Where a robot's housing turns on the link below, a ring must slide on the housing and keep coolant mist out.

It lies at the end of a steel spigot 140.94 mm across, which stands 1.5 mm out of a 148 mm collar, level with the housing's end, and has a 0.5 mm chamfer. A rubber band on the collar stops 0.3 mm short of the housing. The housing's running face is a recess, 148.4 mm across and 1.1 deep. From the collar's end to that face is 2.6 mm. The ring shares this height with a foam ring, 2 mm high when free, which lies on the collar and presses it on. The foam seals best when squeezed by a quarter to a half.

The joint turns at up to 120°/s, either way, without grease. 10,000 a year, two for each robot.

Foam alone would drag and tear on a turning face, so this ring is PTFE, which slides dry. At 120°/s the rubbing speed is only 2.1 × 0.074 = 0.16 m/s.

I make it 1.3 mm thick. That leaves 1.3 mm for the foam, squeezed by 35%, and the ring still fills the recess and stands 0.2 mm out of it.

The bore is 141.2 mm, which clears the spigot, so the foam can push the ring freely. Only 0.2 mm of the ring's height reaches over the spigot's chamfered end, so it is the recess that keeps the ring central. The outside is 147.9 mm, which clears the recess by 0.25 mm all round and stays just within the collar's 148 mm. The band ends 0.1 mm short of the ring. The section is plain and is turned and parted off from tube, with no mould to pay for.

The part in CadQuery (millimetres):

```python
"""Large slide ring."""

import cadquery as cq

COLLAR_STEP = 2
SLIDE_RING = 1.3

radius = 76  # of the barrel
collar = 3.5  # wall of the coupling's collar

collar_r = radius - COLLAR_STEP
socket_r = collar_r - collar


def make_ring(bore, outside, height):
    return cq.Workplane("XY").circle(outside / 2).circle(bore / 2).extrude(height)


result = make_ring(2 * socket_r + 0.2, 2 * collar_r - 0.1, SLIDE_RING)
```
